This gear takes the turn of a servo motor to an idler deep inside a robot's elbow. All heights count from the motor's flange.

- Motor shaft: 19 mm, from a shoulder at 4 mm to its end at 45 mm, with a 6 mm key and an M6 thread in the end.
- Idler: module 1.5, 28 teeth, 20° pressure angle, 52.5 mm from the motor's axis. Its teeth lie from 68 to 84 mm.
- The motor goes in with the gear already on it, through a 95 mm hole.
- 7.2 N m at peak; 3,800 rpm in fast moves, in fluid grease.
- It must run quietly and true without grinding after hardening, which the shop can't do on teeth.
- Forty a year.

The centre distance settles the teeth: 2 × 52.5 / 1.5 − 28 = 42. That makes the gear 66 mm over its tips, which passes the 95 mm hole.

Its teeth must sit well beyond the shaft's end, so the gear is a 30 mm sleeve, 79 mm long overall, with the toothed rim at its far end. The rim is 14 mm wide, from 69 to 83 mm, which leaves the idler 1 mm over on each side. Bore and keyway run right through, so a long M6 screw can draw the sleeve against the shaft's shoulder. Over the keyway 2.7 mm of wall remain.

The load is mild: 7.2 / 0.0315 = 229 N at the teeth, about 28 MPa at their root. Pre-hardened 42CrMo4 carries that as it comes. I turn it, finish-hob it and broach the keyway, and no later quench can warp the teeth, which run at 12.6 m/s.

The part in CadQuery (millimetres):

```python
"""J4 pinion."""

import math
import cadquery as cq

LEAD = 0.5  # lead-in chamfer of bores and shaft ends
SLIDE = 0.02  # on the bore's diameter, so that the gear slides onto the motor's shaft
BACKLASH = 0.06  # of the module
KEY = (6, 2.8)  # width, depth in the hub

SERVO_SHOULDER = 4
SHAFT = 19
CASE_REAR = 10
START = 80  # where the wheel begins, from CASE_REAR behind the motor's flange
PINION_HUB_D, PINION_END = 30, 83  # from the motor's flange

module, teeth, face = 1.5, 42, 14
pitch_r = module * teeth / 2
tip_r = pitch_r + module
z = START - 1 - CASE_REAR


def flank(steps):
    """(radius, half the tooth's angle) up a 20 degree involute."""
    base, root = pitch_r * math.cos(math.radians(20)), pitch_r - 1.25 * module

    def involute(r):
        a = math.acos(min(base / r, 1))
        return math.tan(a) - a

    half = module * (math.pi / 2 - BACKLASH) / (2 * pitch_r) + involute(pitch_r)
    return [(r, half - involute(r)) for r in [root + (tip_r - root) * k / steps for k in range(steps + 1)]]


def hob():
    """Cuts the gaps of a spur gear that has a tooth on x."""
    side = [(r, math.pi / teeth - a) for r, a in flank(4)]
    left, right = [[(r * math.cos(a), s * r * math.sin(a)) for r, a in side] for s in (1, -1)]
    gap = (
        cq.Workplane("XY", origin=(0, 0, z))
        .moveTo(*left[0])
        .spline(left[1:], includeCurrent=True)
        .lineTo(left[-1][0] + 1, left[-1][1])
        .lineTo(right[-1][0] + 1, right[-1][1])
        .lineTo(*right[-1])
        .spline(right[-2::-1], includeCurrent=True)
        .close()
        .extrude(face)
        .val()
    )
    return (
        cq.Workplane("XY")
        .polarArray(0, 180 / teeth, 360, teeth)
        .eachpoint(lambda loc: gap.moved(loc), combine=False)
    )


hub = (
    cq.Workplane("XY", origin=(0, 0, SERVO_SHOULDER))
    .circle(PINION_HUB_D / 2)
    .extrude(z - SERVO_SHOULDER)
)

blank = (
    cq.Workplane("XY", origin=(0, 0, z))
    .circle(tip_r)
    .extrude(face)
    .faces("<Z").edges().chamfer(LEAD)
    .union(hub)
    .faces("<Z").workplane(origin=(0, 0, SERVO_SHOULDER))
    .hole(SHAFT + SLIDE)
    .faces("<Z or >Z").edges().chamfer(LEAD)
)

keyway = cq.Workplane("XY", origin=(0, 0, SERVO_SHOULDER)).box(
    SHAFT / 2 + KEY[1], KEY[0], PINION_END - SERVO_SHOULDER, centered=(False, True, False)
)

result = blank.cut(hob()).cut(keyway)
```
